The last segment of a giant spider's longest leg needs a soft outside. This part is one half of it; a mirrored half closes it from the other side.

- Datum: the joint with the segment above, with X along the leg and Y toward the outside of the leg's bend. The covering is split in the XY plane, and this half lies on the side of -Z.
- A steel tube of 18 mm diameter runs on the axis from the joint to X = 390 mm.
- At the joint, the covering meets a plate 5 mm thick and 38 mm across, centred on the datum and leaning 13° from square, its +Y edge toward the segment above. The covering above is about 56 mm across there.
- The leg ends at X = 430 mm. It should swell a little after the joint, then run down to a slim, blunt tip under 30 mm across.
- Visitors may grab it, so the steel's end must be well buried.
- Outdoors, gloss black. 12 a year.

A visitor may take hold of this end, so it is foam, soft over the steel and light at the far end of the leg. At 12 a year a mould isn't worth making. The router first cuts the groove into the board, with the flat split face up. Then the board is turned over, the outside is carved, and the half is painted.

The outline is a row of tapers: 50 mm across just after the joint, 41 mm at X = 129, 33 mm at 206, 29 mm at 310, and a round tip of 26 mm. The near end is cut at 13° to lie against the plate, half the plate's thickness clear of the joint.

A half-round groove of 18 mm diameter beds the tube, and the glue goes there and on the split face. The groove ends in a dome 9 mm past the steel, which leaves 31 mm of solid foam at the tip. Beside the tube's end the foam is about 4 mm thick, the thinnest place. That is too little over a bare steel rim when a hand squeezes or bends the tip. So the tube's designer is asked for a plastic plug with a round head, 18 mm across and 9 mm high, which covers the rim and fills the dome. Its shank, 15 mm long, is glued into the tube's 15.6 mm bore after the leg is welded and painted, and before the halves are glued on.

CAD program (CadQuery, mm):

```python
"""Long tarsus sponge B."""

import math
import cadquery as cq

LENGTH = 430
CORE = 18  # steel tube
KNUCKLE_T = 5
ANKLE_MITRE = 13
TIP_COVER = 40  # sponge beyond the end of the steel
SPONGE_RUN_OUT = 35  # how far the cuts run on past the ends of a sponge's outline
TARSUS_GIRTH = ((-0.03, 46), (0.04, 50), (0.12, 50), (0.3, 41), (0.48, 33), (0.72, 29))
TIP_D = 26
BULB_R = 48


def cos(degrees):
    return math.cos(math.radians(degrees))


def tan(degrees):
    return math.tan(math.radians(degrees))


start = KNUCKLE_T / 2 / cos(ANKLE_MITRE)  # leaving room for the knuckle plate
last = LENGTH + SPONGE_RUN_OUT
core_end = LENGTH - TIP_COVER
core_r, tip_r = CORE / 2, TIP_D / 2
tip_x = LENGTH - tip_r

girth = [(share * LENGTH, d / 2) for share, d in TARSUS_GIRTH] + [(tip_x, tip_r)]

# bed of the steel core; the round head of the tube's plug fills the dome at its end
half = (
    cq.Workplane("XY")
    .polyline([(girth[0][0], core_r), *girth])
    .threePointArc((tip_x + tip_r * cos(45), tip_r * cos(45)), (LENGTH, 0))
    .lineTo(core_end + core_r, 0)
    .threePointArc((core_end + core_r * cos(45), core_r * cos(45)), (core_end, core_r))
    .close()
    .revolve(180, (0, 0, 0), (-1, 0, 0))
)

# Seen in the limb's plane, what lies beyond the ankle's mitre; the outside of the bends is +Y.
mitred_plan = (
    cq.Workplane("XY", origin=(0, 0, 1))
    .polyline([
        (start + BULB_R * tan(ANKLE_MITRE), -BULB_R),
        (last, -BULB_R),
        (last, BULB_R),
        (start - BULB_R * tan(ANKLE_MITRE), BULB_R),
    ])
    .close()
    .extrude(-(BULB_R + 1))
)

result = half.intersect(mitred_plan)
```
